Cables rise through the middle of a steel flange that turns 165° each way, at up to 90°/s. They twist as it turns, and would rub on the flange's edges. This part keeps them off the steel.

- Flange: 25 mm thick with an 80 mm bore. Its underside has three M5 threads, 12 mm deep, on a 96 mm circle.
- A square duct, 76 mm inside, stands over the bore. It is stitch-welded to the flange from within the bore, so keep some 5 mm clear of the bore's wall.
- Cable bundle: a 54 mm circle.
- Below the flange, stay within a 150 mm circle.
- Goes in from below after the flange is painted.
- Some cement dust, 5 to 40 °C. 120 a year.

Cable sheaths slide on this for years, so I want a slippery, tough plastic: acetal. The part is round and only 120 are needed, so it is turned from tube; a mould wouldn't pay.

The sleeve is 68 mm outside, 6 mm clear of the bore for the weld stitches, and 60 mm inside, 3 mm clear of the bundle. It is 30 mm long above the collar, so it stands 5 mm above the flange and covers the upper edge too. Both mouths open out by 3 mm at 45°, because that is where a twisting cable bears hardest.

A collar of 110 × 8 mm takes three 5.5 mm holes on the 96 mm circle. M5 × 16 screws then have 8 mm in the flange.

The model, in build123d:

```python
"""Cable liner."""

import math
from build123d import *

BOTTOM = (Align.CENTER, Align.CENTER, Align.MIN)
TOP = (Align.CENTER, Align.CENTER, Align.MAX)


def polar(radius, angle):
    return radius * math.cos(math.radians(angle)), radius * math.sin(math.radians(angle))


def ring_of(pcd, count, start=0):
    return [polar(pcd / 2, start + k * 360 / count) for k in range(count)]


CLEAR = {4: 4.5, 5: 5.5, 6: 6.6, 8: 9, 10: 11, 12: 13.5, 16: 18}  # clearance holes: ISO 273 medium, but M16 is 0.5 wider
LEAD_IN = 0.5
FLANGE_T = 25
LINER_COLLAR, LINER_BODY, LINER_BORE, LINER_MOUTH, LINER_SCREWS = (110, 8), (68, FLANGE_T + 5), 60, 3, ring_of(96, 3)  # keeps the cables off the steel edges


def bore(points, d, z, depth=None, way=-1):
    """Holes from the level z, downward or (way 1) upward; right through without a depth."""
    with Locations(*[(x, y, z) for x, y in points]):
        Cylinder(d / 2, depth or 1000, align=TOP if way < 0 else BOTTOM, mode=Mode.SUBTRACT)


def turned(points):
    """Half the section of a turned piece, from (diameter, z) corners."""
    return Plane.XZ * Face(Wire.make_polygon([(d / 2, z) for d, z in points]))


def shaft_outline(steps):
    """Corners of a stepped shaft from (diameter, length) steps, with a lead-in at each end of a step that stands proud."""
    points, z = [], 0
    for k, (d, length) in enumerate(steps):
        below, above = steps[k - 1][0] if k else 0, steps[k + 1][0] if k + 1 < len(steps) else 0
        points += [(d - 2 * LEAD_IN, z), (d, z + LEAD_IN)] if d > below else [(d, z)]
        z += length
        points += [(d, z - LEAD_IN), (d - 2 * LEAD_IN, z)] if d > above else [(d, z)]
    return points


LINER_STEPS, LINER_L = [LINER_COLLAR, LINER_BODY], LINER_COLLAR[1] + LINER_BODY[1]
LINER_INSIDE = [(LINER_BORE + 2 * LINER_MOUTH, 0), (LINER_BORE, LINER_MOUTH), (LINER_BORE, LINER_L - LINER_MOUTH), (LINER_BORE + 2 * LINER_MOUTH, LINER_L)]

with BuildPart() as liner:
    revolve(turned(shaft_outline(LINER_STEPS) + LINER_INSIDE[::-1]), Axis.Z)
    bore(LINER_SCREWS, CLEAR[5], LINER_COLLAR[1])

result = liner.part
```
